- Hides and guards the cables that climb through an open slot between the two tiers of a floor robot.
- Slot: 55 mm high, between a 3 mm aluminium deck and a tray that is lowered on to posts later.
- Datum: centre of the cable hole. Its rubber grommet has a 52 mm flange, 2 mm proud of the deck.
- One post stands 51 mm outboard of that and 2 mm forward, with a foot of 26 mm diameter. It should be inside too.
- A laser scanner looks round the slot from 172 mm inboard and 149 mm forward, so every extra millimetre blocks its view.
- The tray must rest on its posts, not on this part.
- Fingers, mops, dust. 200 a year.

Cable flange and post foot together span 90 mm by 52 mm, and a closed tube round both hides them with one shape. A folded cover would need a seam and screws in view. Box section of 110 x 60 mm with 2 mm walls is 106 x 56 mm inside, which leaves 2 mm beyond the post's foot and on either side of the grommet, with 14 mm to spare inboard. It casts one shadow for the scanner where post and cables would cast two.

A length of 6063-T6 is sawn to 54.5 mm. The missing 0.5 mm keeps the tray on its posts. The ends are plain, as the piece is welded to the deck and powder coated with it, so no flange or fixing hole is needed. The cables come up through their hole and the post goes in from above, before the tray comes down.

CAD program (FreeCAD, mm):

```python
"""Cable duct. Origin on the deck at the middle of the tube, 13 mm outboard of the cable hole's centre; outboard is -x, forward is -y."""

import FreeCAD as App
import Part
from FreeCAD import Vector

DECK_Z = 392
DECK_T = 3
TIER_Z = 450
POST_H = TIER_Z - DECK_Z - DECK_T
DUCT_W = 110
DUCT_D = 60
DUCT_H = POST_H - 0.5


def rounded(w, h, r, height):
    box = Part.makeBox(w, h, height, Vector(-w / 2, -h / 2, 0))
    uprights = [e for e in box.Edges if e.BoundBox.ZLength > height / 2]
    return box.makeFillet(r, uprights)


piece = rounded(DUCT_W, DUCT_D, 3, DUCT_H)
piece = piece.cut(rounded(DUCT_W - 4, DUCT_D - 4, 1, POST_H))

result = piece
Part.show(result)
```
